All 27 keys of a toy's remote control work through this part, which lies between a circuit board and the case's top and is made 100,000 times a year. From a point on the middle line of the board's upper face, 26 above its lower edge, the top's panel ends 5.4 mm up and has an opening 0.2 mm larger all round than each key; 14 keys of 14 x 5 mm stand at x = ±8.7 and ±32.5 (y = -5.5), ±24 and ±40 (-13), ±8, ±24 and ±40 (-20.5), two crosses of five at (±32.5, 12.5) with arms 11.5 across and 9 up, and three single keys at (0, 17), (0, 7.5) and (0, -13), each over a contact comb. The case has 2.6 mm pegs at (±49, -5.5) and ribs that end 0.85 above the board, a pilot lamp shines at (0, 24), and children press hard with damp fingers.

Twenty-seven separate switches and caps would mean 27 placements for every remote. One sheet of pressed silicone replaces them all, brings its own return springs and keeps damp off the board.

The sheet is 1 mm thick, so the case's ribs squeeze it by 0.15 mm and hold it flat. Its 2.4 mm holes stretch over the 2.6 mm pegs and keep the keys centred in their openings during assembly. A 2.8 mm hole lets the lamp through.

Each key is a block that rises 7.9 mm above the board, 2.5 above the panel, with a bevelled top. It hangs on a sloping skirt only 0.25 mm thick and 1.6 high, which buckles under a finger and springs back. Under it a 3.6 mm pill, coated with carbon, ends 0.8 mm above the board: that is the travel, and at its end the pill bridges the comb. Skirts and hollows widen toward the board, so a plain two-plate mould releases them.

Two things could make the keys far too stiff. One is a short skirt. With only 0.7 mm of its height free and 0.37 mm thick, it would have less than the travel and be too stubby to buckle: squeezing it by a mere quarter takes about 7 N on a 14 x 5 key (0.25 x 2 N/mm² x 0.37 mm x 39 mm). So the hollow's ceiling and the pill's root lie 2.6 above the board, which frees twice the travel. The skirt, 1.7 long down its slope and held at both edges, then buckles at about 1.8 N (4.4 x 2 N/mm² x (0.25 / 1.7)² x 0.25 mm x 38 mm).

The other is trapped air. In a hollow shut against the board, a press would squeeze it by some 30%, which pushes back with about 3 N more. Grooves 1.5 wide and 0.3 deep in the underside therefore join all 27 hollows, which cuts the squeeze to about 1% and the push to 0.1 N. They stop short of the sheet's edge and holes, to keep damp out, and pass clear of the case's ribs, which would press them shut.

CAD program (build123d, mm):

```python
"""Key mat. Each key stands on a thin skirt; its pill is coated with carbon and bridges a comb on the board."""

import math
from build123d import *

DRAFT = 0.6
SCREW_HOLE = 2.8
BOARD_T = 1.6
KEY_TOP = 9.5
KEY, KEY_MIDDLE, KEY_UPPER = [(7, -2.5, 1), (7, 2.5, 1)], [(5, -3.75, 1), (5, 3.75, 1)], [(5.3, -3.25, 1), (11, 1.4, 1), (9.5, 3, 1)]
KEY_OUTER = [(-4.5, 4.55, 1), (-4.5, -4.55, 1), (0.9, -8.95, 1), (4.5, -6.5, 1), (4.5, 6.5, 1), (0.9, 8.95, 1)]  # whole
KEY_DEMO, KEY_PROGRAM, KEY_STOP = [(12, -3.5, 1), (14, -1.5, 1), (10, 3.5, 1)], [(0, -4.5, 2), (11.5, -0.5, 1), (10, 4, 1)], [(7.5, -2.5, 1), (11, 0, 1), (7.5, 2.5, 1)]
CROSS_AT, CROSS_REACH, KEY_ROWS = (32.5, 12.5), (11.5, 9), {-5.5: (8.7, 32.5), -13: (24, 40), -20.5: (8, 24, 40)}
DEMO_Y, PROGRAM_Y, STOP_Y, PILOT_LAMP_AT = 17, 7.5, -13, (0, 24)
MAT = [(54.5, -25, 2), (50, 26.5, 2)]
MAT_T = 1
KEY_TRAVEL = 0.8
SKIRT_H = 1.6  # free height of a key's skirt, which is 0.25 thick
AIR_W, AIR_DEEP, AIR_X, AIR_Y = 1.5, 0.3, (5, 29, 35.5), 15  # grooves that join the hollows
PILL_D = 3.6
MAT_PEG_D = 2.6
MAT_PEGS = [(-49, -5.5), (49, -5.5)]


def tan(degrees):
    return math.tan(math.radians(degrees))


def other_side(corners):
    return [(-c[0], *c[1:]) for c in reversed(corners)]


def symmetric(corners):
    """A whole outline from its right half."""
    return [*corners, *other_side([c for c in corners if c[0]])]


def outline(corners, z=0, inset=0):
    """A closed wire of lines and corner arcs, moved in by inset."""
    points = [Vector(c[0], c[1], z) for c in corners]
    turn = math.copysign(1, sum(p.cross(q).Z for p, q in zip(points, points[1:] + points[:1])))
    bends = []
    for before, p, after, corner in zip(points[-1:] + points, points, points[1:] + points[:1], corners):
        a, b = (p - before).normalized(), (after - p).normalized()
        p += Vector(-a.Y - b.Y, a.X + b.X) * (turn * inset / (1 + a.dot(b)))
        if len(corner) > 2 and corner[2]:
            r, half = max(corner[2] - inset * math.copysign(1, a.cross(b).Z * turn), 0.2), math.acos(a.dot(b)) / 2
            bends.append((p - a * r * math.tan(half), p + (b - a).normalized() * r * (1 / math.cos(half) - 1), p + b * r * math.tan(half)))
        else:
            bends.append((p,))
    edges = []
    for bend, following in zip(bends, bends[1:] + bends[:1]):
        edges += [Edge.make_three_point_arc(*bend)] if len(bend) > 1 else []
        edges.append(Edge.make_line(bend[-1], following[0]))
    return Wire(edges)


def prism(corners, z0, z1, draft=DRAFT, inset=0):
    """An outline at z0 that narrows toward z1; a negative draft widens it."""
    if not draft:
        return Solid.extrude(Face(outline(corners, z0, inset)), (0, 0, z1 - z0))
    return Solid.make_loft([outline(corners, z0, inset), outline(corners, z1, inset + abs(z1 - z0) * tan(draft))], ruled=True)


def peg(x, y, d, z0, z1, draft=DRAFT):
    """A round post, d across at z0, that narrows toward z1."""
    base, h = Plane((x, y, z0), x_dir=(0.8, 0.6, 0), z_dir=(0, 0, z1 - z0)), abs(z1 - z0)
    return Solid.make_cone(d / 2, d / 2 - h * tan(draft), h, base) if draft else Solid.make_cylinder(d / 2, h, base)


def keys():
    """Each key's contact, and its outline."""
    (cx, cy), (dx, dy), upper = CROSS_AT, CROSS_REACH, symmetric(KEY_UPPER)
    cross = [(0, 0, symmetric(KEY_MIDDLE)), (0, dy, upper), (0, -dy, [(x, -y, r) for x, y, r in upper]), (dx, 0, KEY_OUTER), (-dx, 0, other_side(KEY_OUTER))]
    placed = [(s * cx + x, cy + y, shape) for s in (-1, 1) for x, y, shape in cross] + [(0, y, symmetric(shape)) for y, shape in ((DEMO_Y, KEY_DEMO), (PROGRAM_Y, KEY_PROGRAM), (STOP_Y, KEY_STOP))]
    placed += [(s * x, y, symmetric(KEY)) for y, row in KEY_ROWS.items() for x in row for s in (-1, 1)]
    return [((x, y), [(x + u, y + v, r) for u, v, r in shape]) for x, y, shape in placed]


def key_hollows():
    return [prism(shape, -0.1, MAT_T + SKIRT_H, 19, inset=-0.75) for _, shape in keys()]


with BuildPart() as mat:
    with BuildSketch():
        add(Face(outline(symmetric(MAT))))
        with Locations(*MAT_PEGS):
            Circle(MAT_PEG_D / 2 - 0.1, mode=Mode.SUBTRACT)  # stretched over the pegs
        with Locations(PILOT_LAMP_AT):
            Circle(SCREW_HOLE / 2, mode=Mode.SUBTRACT)
    extrude(amount=MAT_T)
    for _, shape in keys():
        steps = ((MAT_T - 0.1, -0.67), (MAT_T + SKIRT_H + 0.25, 0), (KEY_TOP - BOARD_T - 0.6, 0.05), (KEY_TOP - BOARD_T, 0.6))
        add(Solid.make_loft([outline(shape, z, inset) for z, inset in steps], ruled=True))
    add(key_hollows(), mode=Mode.SUBTRACT)
    with Locations(*((s * x, 0) for x in AIR_X for s in (-1, 1))):
        Box(AIR_W, 40, 2 * AIR_DEEP, mode=Mode.SUBTRACT)  # each groove ends within a hollow, short of edge and holes
    with Locations((0, AIR_Y)):
        Box(88, AIR_W, 2 * AIR_DEEP, mode=Mode.SUBTRACT)
    add([peg(*at, PILL_D, KEY_TRAVEL, MAT_T + SKIRT_H + 0.3, 0) for at, _ in keys()])

result = mat.part
```
